Design the rear wall of an electrically heated ceramic chamber that runs at up to 1000 °C. Measure from the chamber's axis, seen from the front, and rearward from the joint.

- Joint: the chamber's end is 256 × 176 mm outside and 200 × 120 mm inside.
- Heater: 18 windings, 12 mm outside, come through the joint. They lie at y = ±74 with x = ±22.8, ±68.4 and ±114, and at x = ±114 with y = 0 and ±37. The heater's ends, 2 mm wire, leave rearward at (±17, −74).
- Anticlockwise from (22.8, −74), 2 mm wire joins windings 2–3, 4–5, up to 16–17, centred 5 mm behind the joint. It must not touch the packing behind or lie open to the chamber.
- Entering from behind: a 20 mm flue at (85, 42), a 16 mm air tube at (−85, −42), and 8 mm probes at (0, 35) and (−45, 35). The tubes stay behind when the chamber is drawn forward.
- Soft packing pushes forward with about 225 N.
- Yearly need: 3,600.

The plate has to close the chamber, let four tubes and probes in, and house the heater's rear crossings. It is C410, as a cordierite ceramic insulates live wire at this heat. Every hole and slot runs front to back, so the plate is pressed in one direction and fired.

It is 256 × 176 mm, to cover the whole end, and 15 mm thick. The eighteen 14 mm channels go right through, so the heater's ends can leave. Eight slots, 14 mm wide and 12 mm deep, join them from the rear face and leave a 3 mm floor at the joint. The wire clears that floor by 1 mm and lies 9 mm below the rear face, out of reach of flat packing. Between slot and chamber there is 7 mm of ceramic.

The ports are 4 mm larger than what enters them. A 1% firing error moves the flue port, 95 mm from the axis, by about 1 mm, and there are 2 mm a side. The loose fit also lets the plate slide off the tubes.

The part in CadQuery (millimetres):

```python
"""Muffle back. Cemented over the muffle's whole end; origin on its outer face"""

from math import atan2, degrees, hypot
import cadquery as cq

CHAMBER_W = 200
CHAMBER_H = 120
MUFFLE_WALL = 28
MUFFLE_R = 12
MUFFLE_BACK = 15
MUFFLE_W = CHAMBER_W + 2 * MUFFLE_WALL
MUFFLE_H = CHAMBER_H + 2 * MUFFLE_WALL
CHANNEL_D = 14
BRIDGE_SLOT = 12
RING_W, RING_H = CHAMBER_W + MUFFLE_WALL, CHAMBER_H + MUFFLE_WALL
HALF_RING = ([((i + 0.5) * RING_W / 5, -RING_H / 2) for i in range(3)]
             + [(RING_W / 2, i * RING_H / 4) for i in (-1, 0, 1)]
             + [((i + 0.5) * RING_W / 5, RING_H / 2) for i in (2, 1, 0)])
CHANNELS = HALF_RING + [(-x, -y) for x, y in HALF_RING]
BRIDGES = list(zip(CHANNELS, CHANNELS[1:]))  # in front and behind by turns
FLUE_X = 85
FLUE_D = 20
FLUE_UP = 42
PROBE_D = 8
PROBE_UP = 35
PROBES = (0, -45)
INLET_D = 16
FIRED_ROOM = 4
PORTS = [(FLUE_X, FLUE_UP, FLUE_D), (-FLUE_X, -FLUE_UP, INLET_D)] + [(x, PROBE_UP, PROBE_D) for x in PROBES]


def muffle_block(length, bridges, deep):
    """A length of the muffle's outside with its channels. The coil's bridges lie sunk in slots, walled off from the chamber"""
    body = (
        cq.Workplane("XY")
        .rect(MUFFLE_W, MUFFLE_H)
        .extrude(length)
        .edges("|Z")
        .fillet(MUFFLE_R)
        .faces(">Z")
        .workplane(origin=(0, 0, 0))
        .pushPoints(CHANNELS)
        .hole(CHANNEL_D)
    )
    for (ax, ay), (bx, by) in bridges:
        slot = (
            cq.Workplane("XY")
            .center((ax + bx) / 2, (ay + by) / 2)
            .slot2D(hypot(bx - ax, by - ay) + CHANNEL_D, CHANNEL_D, degrees(atan2(by - ay, bx - ax)))
            .extrude(deep)
        )
        body = body.cut(slot)
    return body


back = muffle_block(MUFFLE_BACK, BRIDGES[1::2], BRIDGE_SLOT)
for x, up, d in PORTS:
    back = back.cut(cq.Workplane("XY").center(x, up).circle((d + FIRED_ROOM) / 2).extrude(MUFFLE_BACK))

result = back
```
